Behind the front wall of a wafer pod's cover hangs a swinging wafer retainer. This part carries its right-hand pivots. x and y count from the pod's axis, z from the pod's underside; −y is the front.

- It hangs from a roof boss at (72, −113, 235.5), which takes a 3.5 mm screw from below. A fin 1.6 mm thick, at x = 72, y −127 to −115, ends at the same height.
- Two acetal links have pins 3.4 mm across and 5 long, pointing to +x from x = 59.7, at y = −125, z = 164.5 and 69. Beside each pin, at x = 57.2 to 59.7, is a 5 mm wide arm. When level it points to the back, and its edges run straight for 6 mm from the pin's axis.
- The links must stop 60° below level and 4° above it.
- A 2 mm cross-piece lies on the front, at y = −126, z 75 to 99. Its slot is 3 wide and 14 high, centred at x = 62.5; a 1.1 mm strip along the slot's outer side can spring outward.
- The cover's wall is at y = −128.3 by the upper pin and −129.9 by the lower.
- The retainer presses forward with 8 N over four pins, more in a knock.
- Dry, beside wafers. 300 a year, and more for separate pods.

The pivots run dry next to wafers. I planned the support in unfilled acetal, but the links are acetal too, and acetal that rubs dry on itself wears many times faster than on other plastics and sheds dust. Before it is made, the support's material must change to unfilled PBT, which slides well on acetal.

It is a hanger some 170 mm long. Two webs, 2.5 mm thick, form an angle section that narrows toward the foot, where bending is least. At the top a 3 mm pad takes the screw, and a fork with a 1.8 mm gap straddles the roof's fin, so the hanger can't turn on its single screw.

The eyes are about 3.7 mm wide for the 3.4 mm pins. So slender a hanger would bend under the wafers' push. Therefore the upper eye and a heel beside the lower one end within 0.2 mm of the cover's wall and pass the force to it.

Pegs, 3 mm thick, stop the links: the upper one when hanging, the lower one just past level. Two more on the front enter the cross-piece's slot and hold it with 0.35 mm barbs. The mould parts through these pegs, so the barbs need no slide.

The part in CadQuery (millimetres):

```python
"""Right support. Hangs from a boss of the roof; its origin lies on the pod's axis, at the pod's underside."""

from math import radians, tan
import cadquery as cq


def slope(angle):
    return tan(radians(angle))


SIDES = (1, -1)
EDGE_BREAK = 0.5
DRAFT, LEAST_DRAFT = 1, 0.5
CLIP_PLAY = 0.1
RIB_ROOT_R = 0.7
RIB_T = 1.6
HANGER_X = 72
HANGER_Y = 113
HANGER_Z = 235.5
BIG_CLEAR = 3.9
PIVOT_Y = -125
PIVOT_ZS = (164.5, 69)
LINK_PIN_D = 3.4
LINK_PIN_L = 5
LINK_ARM_W = 5
LINK_TAB_L = 6
PIVOT_PLAY, BARB = 0.3, 0.35
SUPPORT_X, SUPPORT_Y, SUPPORT_T, SUPPORT_R = 60, -126, 2.5, 1.5
SUPPORT_W, SUPPORT_DEPTH, SUPPORT_PAD, SUPPORT_PAD_R, SUPPORT_NECK, EYE_D, EYE_L = 21.5, 19, 3, 8, 1.5, 6.2, 7.5
STOP_PEG_L, STOP_LUG_L, STOP_LUG_H, BARB_L, BARB_W, BARB_LEAD = 4, 10, 2, 1.1, 2, 28
HEEL_L, HEEL_H = 4.8, 4
SUPPORT_FOOT_W, SUPPORT_FOOT_DEPTH, SUPPORT_KNEE, FORK_Y, FORK_L, FORK_H = 10, 7, (SUPPORT_Y + 9, HANGER_Z - 30), SUPPORT_Y + 4, 4, 3
BRACE_Z = 87
BRACE_T = 2
PEG_D = 3
PEG_X = SUPPORT_X + SUPPORT_T
PEG_PITCH = 11
SWING, LINK_SPARE = 60, 4


def peg(d, z0, z1, draft=LEAST_DRAFT):
    """A moulded boss or core pin: d across at z0, narrowing toward z1."""
    length = abs(z1 - z0)
    way = cq.Vector(0, 0, 1 if z1 > z0 else -1)
    return cq.Solid.makeCone(d / 2, d / 2 - length * slope(draft), length, cq.Vector(0, 0, z0), way)


def rod(d, z0, z1):
    return cq.Solid.makeCylinder(d / 2, abs(z1 - z0), cq.Vector(0, 0, min(z0, z1)), cq.Vector(0, 0, 1))


upper, lower = PIVOT_ZS
foot, back, behind, end = lower + SUPPORT_T, SUPPORT_Y + SUPPORT_DEPTH, SUPPORT_Y + SUPPORT_T, SUPPORT_X + SUPPORT_W
pad = HANGER_Z - SUPPORT_PAD - (HANGER_X - PEG_X) * slope(LEAST_DRAFT)
parting = cq.Plane.named("YZ", origin=(PEG_X, 0, 0))


def drafted(y0, y1, z):
    """A block from z up to the roof; all but its top draws in from the parting plane."""
    lean = (end - PEG_X) * slope(LEAST_DRAFT)
    plan = (
        cq.Workplane("XY")
        .polyline([(PEG_X, y0), (end, y0 + lean), (end, y1 - lean), (PEG_X, y1)])
        .close()
        .extrude(HANGER_Z + 1)
    )
    return (
        cq.Workplane("XZ")
        .polyline([(PEG_X, z), (end, z + lean), (end, HANGER_Z), (PEG_X, HANGER_Z)])
        .close()
        .extrude(200)
        .intersect(plan)
    )


# the front web, and the pad for the screw
support = drafted(SUPPORT_Y, behind, foot).union(drafted(SUPPORT_Y, back, pad))
support = support.edges("|Z and >X").edges(">Y").fillet(SUPPORT_PAD_R)
support = support.cut(
    cq.Workplane("XZ", origin=(0, SUPPORT_Y, 0))
    .polyline([(SUPPORT_X + SUPPORT_FOOT_W, foot), (end - SUPPORT_NECK, pad - SUPPORT_NECK - EDGE_BREAK), (end, pad - EDGE_BREAK), (end, foot)])
    .close()
    .extrude(-SUPPORT_T)
)

# the inner web
support = support.union(
    cq.Workplane(parting)
    .polyline([(SUPPORT_Y, foot), (SUPPORT_Y + SUPPORT_FOOT_DEPTH, foot), SUPPORT_KNEE, (back, pad), (back, HANGER_Z), (SUPPORT_Y, HANGER_Z)])
    .close()
    .extrude(-SUPPORT_T)
)
support = support.edges(cq.selectors.NearestToPointSelector((PEG_X, behind, (foot + pad) / 2))).fillet(RIB_ROOT_R)
support = support.edges("(|Z and <X and <Y) or >Z").fillet(SUPPORT_R)

# a fork for the roof's fin
support = support.union(
    cq.Workplane("XY", origin=(HANGER_X, FORK_Y, HANGER_Z))
    .rarray(RIB_T + SUPPORT_T + 0.2, 1, 2, 1)
    .rect(SUPPORT_T, FORK_L)
    .extrude(FORK_H)
)
support = support.cut(peg(BIG_CLEAR, HANGER_Z, pad - 1).moved(cq.Location((HANGER_X, -HANGER_Y, 0))))

# a lug under the upper eye carries its stop peg
support = support.union(
    cq.Workplane(parting)
    .moveTo(SUPPORT_Y - STOP_LUG_H, upper - STOP_LUG_L)
    .rect(SUPPORT_R + STOP_LUG_H, STOP_LUG_L, centered=False)
    .extrude(-SUPPORT_T)
    .edges("|X and <Y and <Z")
    .fillet(SUPPORT_R)
)

# this heel and the upper eye pass the wafers' push to the cover's wall
support = support.union(
    cq.Workplane(parting)
    .center(PIVOT_Y - HEEL_L / 2, lower)
    .slot2D(HEEL_L, HEEL_H)
    .extrude(-SUPPORT_T)
)

# the eyes of the links
for z, length in ((upper, EYE_L), (lower, LINK_PIN_L)):
    eye = cq.Location((SUPPORT_X, PIVOT_Y, z), (0, 90, 0))
    support = (
        support.union(rod(EYE_D, 0, SUPPORT_T).moved(eye))
        .union(peg(EYE_D, SUPPORT_T, length, DRAFT).moved(eye))
        .cut(peg(LINK_PIN_D + PIVOT_PLAY + 0.05, 0, LINK_PIN_L).moved(eye))
    )

# pegs that stop the links, hanging and just past level
gap = (LINK_ARM_W + PEG_D) / 2
for stop in (
    cq.Location((SUPPORT_X, PIVOT_Y, upper), (-SWING, 0, 0)) * cq.Location((0, gap, -gap), (0, 90, 0)),
    cq.Location((SUPPORT_X, PIVOT_Y, lower), (LINK_SPARE, 0, 0)) * cq.Location((0, LINK_TAB_L - 1, gap), (0, 90, 0)),
):
    support = support.union(rod(PEG_D, 0, SUPPORT_T).moved(stop)).union(peg(PEG_D, 0, -STOP_PEG_L).moved(stop))

ledge = (PEG_D + CLIP_PLAY) / 2 + BARB
for side in SIDES:
    z = BRACE_Z + side * PEG_PITCH / 2
    support = support.union(rod(PEG_D, -SUPPORT_R, BRACE_T + BARB_L).moved(cq.Location((PEG_X, SUPPORT_Y, z), (90, 0, 0))))
    # each peg is barbed on its outer side
    support = support.union(
        cq.Workplane("XY", origin=(PEG_X, SUPPORT_Y - BRACE_T, z))
        .polyline([(0, 0), (ledge, 0), (ledge - BARB_L * slope(BARB_LEAD), -BARB_L), (0, -BARB_L)])
        .close()
        .extrude(BARB_W / 2, both=True)
    )

result = support
```
